Under a motor's terminal box, this part keeps water out of the passage for the leads. Positions are in mm from the middle of the box's foot; y runs to the rear.
- Foot of the box: 55.6 across x 42.6 along, die-cast.
- Flat pad on the motor below it: 50.9 across, from y = -23 to 23.
- Lead grommet: an oval, 25.4 across x 13.4 along, centred at (0, 11). It passes through this part and stands on the motor.
- Four collars 8 across at (±19, ±14) surround the box's screws. They rest on bare metal to carry the earth, and hold the box 2 above the pad.
- The pad reaches about 110 °C. IP65 is required.
- Make 2,000 a year.

The earth path decides the layout: four 8.3 mm holes let the collars reach the pad, so the foam never lies between the metal faces.

The material is closed-cell silicone sponge, fit for the heat. It is 3 mm thick and squeezed to the 2 mm that the collars leave, which evens out the cast foot.

The outline is 50.6 x 42.4 mm with 5 mm corners. That keeps it on both the pad and the foot, as foam hanging over an edge would not seal. The opening for the grommet is 25.6 x 13.6 mm, 0.1 mm clear all round. At least 2.1 mm of foam remains between any hole and the nearest edge or opening.

All cuts go straight through one flat sheet, so a single steel-rule die makes the part in one stroke.

The part in CadQuery (millimetres):

```python
"""Box gasket. The middle of the box's foot lies at y = -5 here."""

import cadquery as cq

GASKET = 3
FOOT_STOP_D = 8
STOP_PLAY = 0.3
LOBE = 24.3
LEAD_SLOT, LEAD_SLOT_Y = (24, 12), 265  # the motor's opening for the leads, under the grommet
BOX_Y = 259
PLINTH = (56, 43)
PLINTH_AT = -5
FOOT_SCREWS = (38, 28)
GROMMET_AT = (0, LEAD_SLOT_Y - BOX_Y)
GROMMET_SEAT = [size + 1 for size in LEAD_SLOT]


def corners(across, along, at=0):
    return [(i * across / 2, at + j * along / 2) for i, j in ((1, 1), (-1, 1), (-1, -1), (1, -1))]


FOOT_HOLES = corners(*FOOT_SCREWS, PLINTH_AT)

result = (
    cq.Workplane("XY", origin=(0, PLINTH_AT, 0))
    .box(2 * LOBE + 2, PLINTH[1] - 0.6, GASKET, centered=(True, True, False))
    .edges("|Z")
    .fillet(5)
    .faces(">Z")
    .workplane(origin=(0, 0, 0))
    .pushPoints([GROMMET_AT])
    .slot2D(*(size + 0.6 for size in GROMMET_SEAT))
    .cutThruAll()
    .pushPoints(FOOT_HOLES)
    .hole(FOOT_STOP_D + STOP_PLAY)
)
```
